A robot's camera face nods on a servo. This part connects the two. The datum is the nodding axis, midway between the servo's discs.

- Discs: 32 mm across, outer faces 59 mm apart, each with eight M2.5 threads on a 12 mm radius, the first at 22.5°, and an 8 mm hub in the middle.
- Face plate: its back lies 33 mm ahead of the axis. Four M3 screws sit at ±9.5 mm round a point 29 mm above the axis.
- Load: 0.15 kg, centred about 45 mm ahead.
- The servo's front corners lie 23 mm from the axis; the head nods 55° down and 25° up past them.
- On each side a cable clip needs an M4 screw 18 mm above the axis and 10 ahead.

Two a year, without tooling.

Both discs should carry the head, so the part is a U: a web behind the face plate and an arm back to each disc. Flat sheet with two bends gives that without tooling. I choose 2 mm 5052-H32, which bends round a 2 mm inside radius without cracking. The load is only 0.15 × 9.81 × 0.045 = 0.07 N m, so handling sets the thickness.

The arms are 59 mm apart inside and end in round eyes of 16 mm radius, which cover the discs. An 8.3 mm hole clears each hub.

The web is 28 mm high and centred 29 mm above the axis. Its lower inner edge is 34 mm from the axis, so it swings past the servo's corners with 11 mm to spare. The arms slope up from the eyes to meet it, and each has a 4.5 mm hole for its cable clip. All holes are laser-cut with the outline.

CAD program (CadQuery, mm):

```python
"""Head fork. Bent fork; its web is on z = 0, +Y is up and the arms reach back along +Z to the horns, the servo's discs. The nodding axis runs along X at y = 0, z = 33."""

from math import cos, radians, sin
import cadquery as cq

SERVO_H = 52
HORN_T = 3.5
HORN_HOLES = [(12 * cos(radians(22.5 + 45 * k)), 12 * sin(radians(22.5 + 45 * k))) for k in range(8)]
FORK_T, FORK_WEB, FORK_WEB_H, FORK_EYE_R = 2, 33, 28, 16
FORK_IN = SERVO_H / 2 + HORN_T
FACE_UP = 29
FACE_SCREWS = [(u * 9.5, v * 9.5) for u in (1, -1) for v in (1, -1)]
P_CLIP_BACK = 23
P_CLIP_SCREW = 11
CLEAR = {2: 2.2, 2.5: 2.7, 3: 3.4, 4: 4.5}


def channel(width, height, thick):
    """A bent channel along Y: width is its inside, its underside is on 0."""
    inside = (
        cq.Workplane("XY", origin=(0, 0, thick))
        .box(width, 140, height, centered=(True, True, False))
        .edges("|Y and <Z").fillet(thick)
    )
    return (
        cq.Workplane("XY")
        .box(width + 2 * thick, 120, height, centered=(True, True, False))
        .edges("|Y and <Z").fillet(2 * thick)
        .cut(inside)
    )


def fork_arm():
    """An arm of the head fork seen along the tilt axis, as (up, back from the web's face)."""
    top, low = FACE_UP + FORK_WEB_H / 2, FACE_UP - FORK_WEB_H / 2
    eye = cq.Workplane("YZ", origin=(-40, 0, FORK_WEB)).circle(FORK_EYE_R).extrude(80)
    horn_holes = (
        cq.Workplane("YZ", origin=(-50, 0, FORK_WEB))
        .circle(4.15)
        .pushPoints(HORN_HOLES).circle(CLEAR[2.5] / 2)
        .extrude(100)
    )
    clip_hole = (
        cq.Workplane("YZ", origin=(-50, FACE_UP - P_CLIP_SCREW, P_CLIP_BACK))
        .circle(CLEAR[4] / 2)
        .extrude(100)
    )
    return (
        cq.Workplane("YZ", origin=(-40, 0, 0))
        .polyline([(top, 0), (top, 12), (9, FORK_WEB + 13.2), (-9, FORK_WEB - 13.2), (low - 4, 10), (low, 10), (low, 0)])
        .close()
        .extrude(80)
        .edges(cq.selectors.NearestToPointSelector((0, top, 12))).fillet(6)
        .union(eye)
        .cut(horn_holes)
        .cut(clip_hole)
    )


face_holes = (
    cq.Workplane("XY", origin=(0, FACE_UP, 0))
    .pushPoints(FACE_SCREWS)
    .circle(CLEAR[3] / 2)
    .extrude(FORK_T)
)

fork = (
    channel(2 * FORK_IN, FORK_WEB + FORK_EYE_R + 1, FORK_T)
    .intersect(fork_arm())
    .cut(face_holes)
)

result = fork
```
